- Clamps a cable's yarn and jacket on a brass post, once and for good.
- Datum: the front of the clamping zone, on the axis; x back.
- Post: Ø2.4 up to x = 3.2, with three grooves 0.5 wide and 0.125 deep at x = 0.6, 1.6 and 2.6. A cone leads down to Ø1.55 at x = 3.8, and this tail ends at x = 6.0.
- Aramid yarn, about 0.05 mm thick when pressed, lies over the grooves.
- PVC jacket: Ø2.0, wall 0.3, pushed over the tail. Two loose fibres run inside the post.
- A soft boot with a 2.8 mm bore is stretched over the zone, and a shrink tube, 0.3 mm thick, covers the part on the jacket.
- Before clamping, the piece is threaded over the cable.
- Holds a pull of 60 N. 600,000 a year.

Yarn and jacket need different diameters, so the sleeve is stepped. It is cold-headed and pierced from copper, then annealed, because forming hardens it; soft copper closes in a die and stays closed.

Once crimped, the front is 2.5 mm inside, leaving 0.05 mm for the yarn. Three dents press the yarn 0.125 mm into the grooves, so it has to bend over their edges to slip. The tail is 1.91 mm inside and squeezes the jacket's wall from 0.3 to 0.18 mm against the post. The post takes that squeeze, and the fibres stay free.

The crimped wall is about 0.25 mm throughout. The outside is 3.0 mm in front and 2.4 mm on the tail. With the shrink tube's 0.3 mm over the tail, both come to 3.0 mm, an even seat for the boot. The crimped length is 6.0 mm, ending with the post.

These are the sizes after crimping, and the program keeps that form as `crimped`, for the die. Made so, the 1.91 mm tail would not go over the 2.0 mm cable, let alone the jacket on the post, which is 1.55 + 2 × 0.3 = 2.15 mm across. So the piece is made open and without dents, and this is the program's result: 2.7 mm inside in front, with 0.15 mm a side for the loose yarn, and 2.25 mm on the tail, with 0.05 mm a side round the jacket. Closing thickens and lengthens it a little, so it starts with a wall of 0.23 mm and a length of 5.8 mm. That is 11.5 mm³ of copper, as much as the crimped form holds. How the copper divides between wall and length depends on the die, so trial crimps must settle both before it is ordered.

CAD program (FreeCAD, mm):

```python
"""Crimp sleeve."""

import FreeCAD as App
import Part
from FreeCAD import Vector

CRIMP_L, CRIMP_STEP = 3.2, 0.6
OPEN_D, OPEN_TAIL_D, OPEN_TAIL_L, OPEN_WALL = 2.7, 2.25, 2.0, 0.23  # as made; trial crimps settle wall and length


def turned(*points):
    """A round solid from its half section, as (x, diameter)."""
    section = [Vector(x, d / 2, 0) for x, d in points]
    face = Part.Face(Part.makePolygon(section + section[:1]))
    return face.revolve(Vector(0, 0, 0), Vector(1, 0, 0), 360)


step = CRIMP_L + CRIMP_STEP

# As made: open and without dents, to go over the cable and over the jacket on the post's tail
bore = [(0, OPEN_D), (CRIMP_L, OPEN_D), (step, OPEN_TAIL_D), (step + OPEN_TAIL_L, OPEN_TAIL_D)]

result = turned(*bore, *[(x, d + 2 * OPEN_WALL) for x, d in bore[::-1]])
Part.show(result)
```
